On its way from a robot's turning axis into the lower arm, a 13 mm cable bundle passes close to moving parts. This part holds it at one point.

- Fixed to the upright side of a cast motor pad, which has two M6 threads, level and 22 apart. Datum: midway between them.
- The bundle's centre must pass 45 to the rear and 100 above the datum, 12 out from the pad's side, climbing forward at 39° from level.
- It is held by a bought P-clip, 12 wide, whose M4 screw stands 14.5 from the bundle's centre.
- The motor on the pad starts 14 above the datum, and its side is 1 mm behind the pad's. Above its flange, 18 thick, the motor's corners are cut back by over 30, which leaves room behind the clip's screw, 10 long.
- The cable tugs lightly at every swing of the arm. Oil mist; 400 a year.

The motor's side lies 1 mm behind the pad's, so a flat plate can rise straight past it. No bend is needed: the part is cut by laser from 4 mm mild steel, tapped and zinc plated.

Bundle and clip wall together stand 8 off the plate. With 4 mm of sheet that makes the 12 asked for.

The plate is 44 wide at its foot and 48 across the two 6.6 holes, and leans to the rear as it climbs, ending just past the clip. The clip's M4 thread is cut straight into the sheet, below and ahead of the bundle, at right angles to its run. So the clip lies in line with the cable and doesn't kink it. All corners are rounded, by 4 to 20, since cables and hands pass here. Before plating, the outline's edges are rounded too, by 1 on both faces: the bundle crosses two of them only 1.5 off the sheet, where each tug could chafe it on a square edge.

The part in CadQuery (millimetres):

```python
"""Cable guide: x to the rear, y up, z toward the pad. The origin is on the plate's outer face, 4 out from the brief's datum."""

import math
import cadquery as cq


def polar(r, angle, about=(0, 0)):
    return about[0] + r * math.cos(math.radians(angle)), about[1] + r * math.sin(math.radians(angle))


CLIP_REACH = 8
ARM_CLIP = 13
BRACKET_SHEET = 4

GUIDE_ROUND = 1  # the outline's edges, on both faces: hands meet them, and the bundle crosses two
GUIDE_OUTLINE, GUIDE_CLIP, GUIDE_SLOPE = [(-22, -11, 4), (22, -11, 4), (62, 100, 8), (40, 122, 8), (-22, 30, 20)], (45, 100), 141
GUIDE_TAPS = [(-11, 0), (11, 0)]


def guide_blank():
    blank = cq.Workplane("XY").polyline([(x, y) for x, y, r in GUIDE_OUTLINE]).close().extrude(BRACKET_SHEET)
    for x, y, r in GUIDE_OUTLINE:
        blank = blank.edges(cq.selectors.NearestToPointSelector((x, y, BRACKET_SHEET / 2))).fillet(r)
    return blank


def guide_tap():
    return polar(ARM_CLIP / 2 + CLIP_REACH, GUIDE_SLOPE + 90, GUIDE_CLIP)


def make_cable_guide():
    return (
        guide_blank()
        .faces("|Z").edges().fillet(GUIDE_ROUND)
        .faces(">Z").workplane(origin=(0, 0, 0))
        .pushPoints(GUIDE_TAPS).hole(6.6)
        .pushPoints([guide_tap()]).hole(4)
    )


result = make_cable_guide()
```
